- Holds a 2.9 kg ballast weight below a small boat and is taken off by hand after each outing.
- Datum: the roof of the socket in the boat's keel head, where the top end stops. That socket is 20.24 mm in bore and 60 mm deep.
- A 6 mm ball lock pin crosses it 24 mm below the datum. Its balls measure 7 mm across, and the user finds the hole blind.
- The ballast's socket has a 20.5 mm bore, 45 mm deep, with its floor 502 mm below the datum. An M6 bolt crosses it 470 mm below the datum, parallel to the pin.
- Worst load: 13 N m at the head's mouth, with the boat on its side.
- Always wet with salt water in use.
- 100 a year.

Both sockets suit a 20 mm tube, so this is stock tube sawn to 502 mm and drilled across twice. Extruded tube may come 0.25 mm or more oversize, and the head's socket leaves only 0.24 mm, so I order drawn tube, at most 20.15 mm across before anodising. A solid bar would weigh about twice as much, and weight here does less good than the same weight in the ballast.

I take 6063-T6 with a 3 mm wall. Its section modulus is 597 mm³, so 13 N m gives 22 MPa. At a yield of about 170 MPa it would take a set from roughly 220 N sideways at the ballast, which is a hard knock on a slipway.

The pin's hole is 7.1 mm, to pass the 7 mm balls and leave the 6 mm shank easy to find by feel. The lower hole is 6.6 mm for the M6 bolt. There is no thread or tight fit to protect, so the tube is anodised all over, in black.

The part in CadQuery (millimetres):

```python
"""Keel tube. It stands on its lower end, at z = 0; the brief's datum is at its top end, z = KEEL_L."""

import cadquery as cq

DECK_Z = 620  # deck above the underside of the ballast
CLEAR = {3: 3.4, 4: 4.5, 5: 5.5, 6: 6.6, 8: 9}  # ISO 273 clearance holes
DECK_T = 3.04
TUBE_D = 20
DOUBLER_T = 12
NECK_H = 26
HEAD_L = 120
BALLAST_H = 62
KEEL_WALL = 3
KEEL_SOCKET = 45
KEEL_BOLT = 13
HEAD_SOCKET = 60
PIN_OVER = 7
PIN_Z = 36
HEAD_TOP = -DECK_T - DOUBLER_T
KEEL_TOP = HEAD_TOP - HEAD_L + HEAD_SOCKET
KEEL_L = DECK_Z + KEEL_TOP - (BALLAST_H + NECK_H - KEEL_SOCKET)

KEEL_HOLES = [(KEEL_L - HEAD_SOCKET + PIN_Z, PIN_OVER + 0.1), (KEEL_SOCKET - KEEL_BOLT, CLEAR[6])]  # height and diameter: the pin's, which is found blind, and the screw's

keel = cq.Workplane("XY").circle(TUBE_D / 2).circle(TUBE_D / 2 - KEEL_WALL).extrude(KEEL_L)
for z, d in KEEL_HOLES:
    keel = keel.cut(cq.Workplane("XZ").center(0, z).circle(d / 2).extrude(TUBE_D, both=True))

result = keel
```
